- Where it works: on the knuckle bracket of a robot finger, as the fixed pivot of a thin steel link.
- Bracket: metal, flat, with an M2 screw standing out of it.
- Link: 0.8 mm thick, with an eye reamed to 3 mm. Its near face runs 4.6 mm from the bracket.
- A lock nut closes the far end and is drawn up with 0.1 N m over its own drag. The link must still swing freely.
- The link pushes sideways with up to 16 N, and the pivot must not rock on the bracket.
- Greased at assembly, used indoors.
- Four a hand make 4,000 a year.

The link runs well off the bracket, so its push tries to tip the pivot over: 16 N × 5 mm = 80 N mm. A foot 4.5 mm across resists that. The nut's 0.1 N m makes about 250 N of clamping force, and the foot's edge would begin to lift only at about 170 N mm.

The foot is 4.5 mm long. With 0.1 mm of play it holds the link 4.6 mm from the bracket. Beyond it, a sleeve 1.0 mm long and 2.95 mm across gives the eye 0.2 mm of end play while the nut bears on metal.

The bore of 2.1 mm fits closely round the screw, which alone places the pivot. That leaves a sleeve wall of 0.42 mm.

Brass turns cleanly at this size and runs well against a steel eye. The bush comes off the bar in one chucking, with a 0.1 mm chamfer to lead the link on.

CAD program (CadQuery, mm):

```python
"""Anchor bush."""

import cadquery as cq

PLATE = 4
THICK_SHEET = 2  # of the wrist and knuckle brackets
LINK_T = 0.8
M2_CLOSE = 2.1  # round a screw that places a bush or a knuckle
PIN_BORE = 3  # reamed
RUNNING = 0.05  # off the sleeve's diameter; put together with silicone grease
PLATE_PLAY = 0.15  # at each face: over the sheet's limits a plate keeps 0.15 to 0.45 of end play

play = 0.1  # at each face of the eye
flange_d = 4.5
lead_in = 0.1
sleeve_d = PIN_BORE - RUNNING

# From the piece that carries a bush to the one that turns.
KNUCKLE_SEAT = 0.5 + PLATE_PLAY
PIVOT_SEAT = PLATE_PLAY + 2.2 + PLATE_PLAY
LINK_SEAT = PLATE_PLAY + 0.5 + play

FACE = PLATE / 2
BRACKET_NEAR = -FACE - KNUCKLE_SEAT
KNUCKLE_FAR = BRACKET_NEAR - THICK_SHEET
MIDDLE_NEAR = -FACE - PIVOT_SEAT
FINGER_LINK_FACE = MIDDLE_NEAR - PLATE - LINK_SEAT

flange = KNUCKLE_FAR - FINGER_LINK_FACE - play
length = flange + LINK_T + 2 * play

# A flange with a sleeve on which an eye turns. The flange is clamped to metal.
result = (
    cq.Workplane("XY")
    .circle(flange_d / 2)
    .extrude(flange)
    .faces(">Z")
    .workplane()
    .circle(sleeve_d / 2)
    .extrude(length - flange)
    .faces(">Z")
    .edges()
    .chamfer(lead_in)
    .faces(">Z")
    .workplane()
    .hole(M2_CLOSE)
)
```
